A patrol robot carries 170 kg on its roof. Four supports lead that load from two roof beams down to the frame, past a tray of electronics.

- Datum: top face of the frame rail. The underside of the roof beam lies 287 mm above it.
- Rail and beam are square tubes with 3 mm walls. Each has a 9 mm hole on the support's axis, and an access hole opposite for an M8 screw 16 mm long.
- The tray is lowered over the supports after they are fitted. Its holes are 28 mm across.
- Load per support: 2.1 kN down in a 3 g jolt, since the load's centre lies nearer to one pair, and 210 N sideways when braking at 0.5 g.
- Keep mass low, since it sits high in the vehicle.
- 400 a year.

The tray's 28 mm hole sets the thickness. I take 25 mm round bar, which leaves 1.5 mm all round as the tray comes down. The ends are sawn square at 287 mm and tapped M8, 16 mm deep. A 16 mm screw through a 3 mm wall engages 13 mm, or 1.6 diameters, which suits aluminium.

Held at both ends, the post sees 210 × 287/2 = 30 N m in braking. Its section modulus is 1,534 mm³, so that is 20 MPa. The jolt adds under 5 MPa. 6061-T6 carries this easily and weighs 0.38 kg, where steel would weigh 1.1 kg. A tube would be lighter still, but it would need threaded plugs fixed into both ends. Solid bar needs only a saw and a tap, and both ends are alike, so it can't be fitted upside down.

The model, in build123d:

```python
"""Roof post."""

from build123d import *

PITCH = {3: 0.5, 4: 0.7, 5: 0.8, 6: 1, 8: 1.25, 10: 1.5, 12: 1.75}
CUT = Mode.SUBTRACT
TUBE = 30
TOP_Z = 640
TOP_TOP = TOP_Z + TUBE / 2
ROOF_POST_D = 25
SKIN = 2
DECK_Z = 976
PAD_T = 3


def rod(d, z0, z1, at=((0, 0),), mode=Mode.ADD, on=Plane.XY):
    """Rounds that stand on a plane, from z0 to z1."""
    with Locations(*[on.location * Pos(x, y, (z0 + z1) / 2) for x, y in at]):
        Cylinder(d / 2, abs(z1 - z0), mode=mode)


def tapped(d, depth, at, on=Plane.XY, pitch=None):
    """Blind threads that go down from a plane; the core hole runs two pitches deeper."""
    pitch = pitch or PITCH[d]
    rod(d, -depth, 0, at, CUT, on)
    rod(d - pitch, -depth - 2 * pitch, -depth, at, CUT, on)


def facing(origin, z, x=None):
    return Plane(origin, x, z) if x else Plane(origin, z_dir=z)


BEARER_TOP = DECK_Z - SKIN / 2 - PAD_T
ROOF_POST = BEARER_TOP - TUBE - TOP_TOP

with BuildPart() as post:
    rod(ROOF_POST_D, 0, ROOF_POST)
    tapped(8, 16, [(0, 0)], Plane.XY.offset(ROOF_POST))
    tapped(8, 16, [(0, 0)], facing((0, 0, 0), (0, 0, -1)))

result = post.part
```
